- Pull rod between a foot lever and a piston that squeezes a spring, in a walking machine's ankle.
- Datum: the lever's pin, 6 mm across, between lugs 6.4 mm apart. A lined bush, 6 × 8 × 6, runs on it.
- The piston's underside lies 125.5 mm above the pin. The piston is 3 mm thick with a 5.1 mm hole, and comes off for assembly.
- On the way up the rod passes a plug and a spring with 8 mm bores, from 90 mm above the pin. It is put in from below, without its piston.
- The lever's swing tilts the rod by about 1 degree.
- It is pulled with 2400 N at every step, for as long as the machine walks.
- Four needed yearly.

The pull comes back with every step, so fatigue decides the shape. Eye, waist and head are one piece of 42CrMo4, turned from bar, with the eye milled flat afterwards. A screwed-on eye would put a thread root in the path of the changing load.

The waist is 4 mm: 2400 / 12.6 = 191 MPa in plain, smooth metal. It leaves 2 mm all round in the 8 mm bores, more than the tilt takes up. It runs into eye and head through long tapers blended with R40, so there is no notch.

The head is 7.6 mm across, which passes the bores with 0.2 mm all round, and 10 mm long. An M5 thread 9 mm deep takes the piston's screw. That screw must be tightened well above 2400 N, so that it feels little of each pull. Push the rod up and grip its head in soft jaws meanwhile, never the eye: through the 4 mm waist, 6 N·m would mean about 480 MPa of shear.

The eye is 6 mm thick, to run between the lugs, with a radius of 7 mm round the 8 mm bush. Its outside is turned, so about 33 mm² remain beside the bush, at 2400 / 33 = 73 MPa.

CAD program (CadQuery, mm):

```python
"""Ankle rod. One piece with its eye and its flared end, on which a tight screw holds the piston."""

import math
import cadquery as cq

PITCH = {2.5: 0.45, 3: 0.5, 4: 0.7, 5: 0.8, 6: 1, 8: 1.25}
HOLDER_Z = (90, 154)
PLUG_T = 4.5
STIFF_SPRING = (22, 8, 31)
PISTON_Z = HOLDER_Z[0] + PLUG_T + STIFF_SPRING[2]
ROD_D, ROD_END, ROD_FLARE, ROD_BLEND, EYE_R, EYE_NECK = 4, (7.6, 10), 16, 40, 7, 22  # the plain waist takes 2400 N at 190 MPa
EYE_BUSH = (6.02, 8, 6)  # steel, lined with PTFE


def polar(r, a):
    return r * math.cos(math.radians(a)), r * math.sin(math.radians(a))


def rod_section():
    """The section (radius, z) of the turned rod, its waist blended into both cones."""
    waist, end, flare = ROD_D / 2, ROD_END[0] / 2, PISTON_Z - ROD_END[1]
    low = math.atan2(EYE_R - waist, EYE_NECK)
    high = math.atan2(end - waist, ROD_FLARE)
    low_t, high_t = ROD_BLEND * math.tan(low / 2), ROD_BLEND * math.tan(high / 2)
    return (
        cq.Workplane("XZ")
        .moveTo(0, -EYE_R)
        .lineTo(EYE_R, -EYE_R)
        .lineTo(EYE_R, 0)
        .lineTo(waist + low_t * math.sin(low), EYE_NECK - low_t * math.cos(low))
        .tangentArcPoint((waist, EYE_NECK + low_t), relative=False)
        .lineTo(waist, flare - ROD_FLARE - high_t)
        .tangentArcPoint((waist + high_t * math.sin(high), flare - ROD_FLARE + high_t * math.cos(high)), relative=False)
        .lineTo(end, flare)
        .lineTo(end, PISTON_Z)
        .lineTo(0, PISTON_Z)
        .close()
    )


half = EYE_BUSH[2] / 2
rod = rod_section().revolve(360, (0, 0), (0, 1))

# flats of the eye
flats = (
    cq.Workplane("XY", origin=(0, 0, -EYE_R))
    .pushPoints([(0, k * (half + EYE_R)) for k in (-1, 1)])
    .rect(4 * EYE_R, 2 * EYE_R)
    .extrude(EYE_R + EYE_NECK)
)

# round underside of the eye
underside = (
    cq.Workplane("XZ")
    .moveTo(-EYE_R - 1, -1)
    .lineTo(*polar(EYE_R, 190))
    .threePointArc((0, -EYE_R + 0.05), polar(EYE_R, 350))
    .lineTo(EYE_R + 1, -1)
    .lineTo(EYE_R + 1, -EYE_R - 1)
    .lineTo(-EYE_R - 1, -EYE_R - 1)
    .close()
    .extrude(EYE_R, both=True)
)

# reamed seat of the bush
bush_seat = cq.Workplane("XZ").circle(EYE_BUSH[1] / 2).extrude(EYE_R, both=True)

# M5 thread at its major diameter, 9 deep, with the drill's point
M, TAP_DEPTH = 5, 9
drill_r = round(M - PITCH[M], 1) / 2
drill_z = PISTON_Z - TAP_DEPTH - 2 * PITCH[M]
screw_hole = (
    cq.Workplane("XZ")
    .polyline([
        (0, PISTON_Z),
        (M / 2, PISTON_Z),
        (M / 2, PISTON_Z - TAP_DEPTH),
        (drill_r, PISTON_Z - TAP_DEPTH),
        (drill_r, drill_z),
        (0, drill_z - drill_r / math.tan(math.radians(59))),
    ])
    .close()
    .revolve(360, (0, 0), (0, 1))
)

result = rod.cut(flats).cut(underside).cut(bush_seat).cut(screw_hole)
```
